- Foot of a small hand-driven toy module. It stands on a table and a child's hand holds it down.
- Datum: middle of the piece, x along it.
- At x = -30 and x = 30 a friction peg plugs 4.9 mm into the top. Pegs measure 0.05 mm more over their ribs than the kit's round hole, which is 7.8 mm at its narrowest. A flange round each peg's middle, 8.15 mm across and 1.5 mm thick, sinks by half its thickness into the top.
- At x = 0 a vertical cross axle, 7.6 mm over its ribs, turns in the piece with up to 10 N sideways. A wheel's hub, 12.4 mm across, turns on the top face around it.
- Other kit pieces must plug in from above or below at every 10 mm between the pegs. The kit's beam section is 10 x 10 mm.
- Indoor use, children's hands, frequent rebuilding.
- 50,000 a year.

The pegs sit 60 mm apart and the grid asks for a place every 10 mm, so the beam has seven through holes. With 5 mm beyond the last hole at each end it is 70 mm long.

I mould it in ABS, whose thin hole walls can spring over a peg's ribs again and again. A two-plate mould is enough, because every feature draws vertically. Each hole tapers by 0.75° from both faces to 7.8 mm at mid-depth, so a peg grips equally from either side and the axle keeps 0.2 mm of play. An 8.3 mm mouth, 0.8 mm deep, takes the 0.75 mm of a peg's flange that sinks in, so the joined pieces meet face to face.

Solid corners between the round holes would sink. Pockets 4.4 mm deep from each face remove them and leave a 1.2 mm web. The axle turns only by hand and at 10 N, so the plain hole serves as its bearing.

The model, in FreeCAD:

```python
"""Base beam."""

import math
import FreeCAD as App
import Part
from FreeCAD import Vector

GRID = 10  # hole pitch and beam section
HALF = GRID / 2
BORE = 7.8  # the kit's round hole
MOUTH_D, MOUTH_DEPTH = 8.3, 0.8
DRAFT, ROUND_DRAFT, POCKET_DRAFT = 0.5, 0.75, 1  # outer sides and round ends; holes; pockets
POCKET_SLOPE = math.tan(math.radians(POCKET_DRAFT))
EDGE = 0.2  # height of a hole's lead-in; the pockets' corners have twice this radius
BASE_HOLES = 7
CORNER_R, CORNER_DEPTH = 5.2, 4.4  # pockets between the holes of the round-ended beams
POCKET_W = 7.7  # between the side walls


def turned(points):
    """A solid of revolution about z, from its (radius, height) outline."""
    outline = [Vector(r, 0, z) for r, z in points]
    face = Part.Face(Part.makePolygon(outline + outline[:1]))
    return face.revolve(Vector(0, 0, 0), Vector(0, 0, 1), 360)


def hole_radius(depth):
    """A kit hole is narrowest at half a beam's depth; studs and pegs have the same taper."""
    return BORE / 2 + (HALF - depth) * math.tan(math.radians(ROUND_DRAFT))


def socket(depth):
    """The room of a kit hole below a face at z = 0: mouth, lead-in and seat."""
    step = MOUTH_DEPTH + EDGE
    return turned([(0, 0), (MOUTH_D / 2, 0), (MOUTH_D / 2 - 3 * MOUTH_DEPTH * POCKET_SLOPE, -MOUTH_DEPTH),
                   (hole_radius(step), -step), (hole_radius(depth), -depth), (0, -depth)])


def slot(length, radius, z):
    """The outline of a round-ended beam at height z."""
    x = length / 2
    a, b = Vector(-x, -radius, z), Vector(x, -radius, z)
    c, d = Vector(x, radius, z), Vector(-x, radius, z)
    return Part.Wire([
        Part.LineSegment(a, b).toShape(),
        Part.Arc(b, Vector(x + radius, 0, z), c).toShape(),
        Part.LineSegment(c, d).toShape(),
        Part.Arc(d, Vector(-x - radius, 0, z), a).toShape(),
    ])


def toward(start, target, distance):
    """The point at that distance from start, in the direction of target."""
    return start + (target - start).normalize() * distance


def arc(centre, start, end):
    """The shorter arc about centre from start to end."""
    middle = toward(centre, (start + end) * 0.5, (start - centre).Length)
    return Part.Arc(start, middle, end).toShape()


def corner_outline(z):
    """The outline at height z of the pocket between two holes at x = -HALF and x = HALF."""
    inset = (HALF - z) * POCKET_SLOPE
    round_r = 2 * EDGE
    reach = CORNER_R + round_r
    wall_r = CORNER_R + inset
    up = Vector(0, round_r - inset, 0)

    # centres of the two holes and of the three rounded corners
    hole_left, hole_right = Vector(-HALF, 0, z), Vector(HALF, 0, z)
    y = POCKET_W / 2 - round_r
    x = HALF - math.sqrt(reach**2 - y**2)
    left, right = Vector(-x, y, z), Vector(x, y, z)
    low = Vector(0, math.sqrt(reach**2 - HALF**2), z)

    p1 = toward(hole_right, low, wall_r)
    p2 = toward(hole_right, right, wall_r)
    p3 = right + up
    p4 = left + up
    p5 = toward(hole_left, left, wall_r)
    p6 = toward(hole_left, low, wall_r)
    return Part.Wire([
        arc(hole_right, p1, p2),
        arc(right, p2, p3),
        Part.LineSegment(p3, p4).toShape(),
        arc(left, p4, p5),
        arc(hole_left, p5, p6),
        arc(low, p6, p1),
    ])


holes = BASE_HOLES

span = (holes - 1) * GRID
top_radius = HALF - GRID * math.tan(math.radians(DRAFT))
beam = Part.makeLoft([slot(span, HALF, -HALF), slot(span, top_radius, HALF)], True, True)

# drafted pockets in the top and the bottom, on both sides of the holes
origin = Vector(0, 0, 0)
pocket = Part.makeLoft([corner_outline(HALF), corner_outline(HALF - CORNER_DEPTH)], True, True)
pockets = [pocket] + [pocket.rotated(origin, axis, 180)
                      for axis in (Vector(1, 0, 0), Vector(0, 1, 0), Vector(0, 0, 1))]
rooms = []
for k in range(holes - 1):
    offset = Vector((k + 0.5) * GRID - span / 2, 0, 0)
    rooms += [p.translated(offset) for p in pockets]
beam = beam.cut(rooms)

# kit holes with a mouth at each end
upper = socket(HALF).translated(Vector(0, 0, HALF))
lower = upper.rotated(origin, Vector(1, 0, 0), 180)
rooms = []
for k in range(holes):
    offset = Vector(k * GRID - span / 2, 0, 0)
    rooms += [upper.translated(offset), lower.translated(offset)]
beam = beam.cut(rooms)

result = beam
Part.show(result)
```
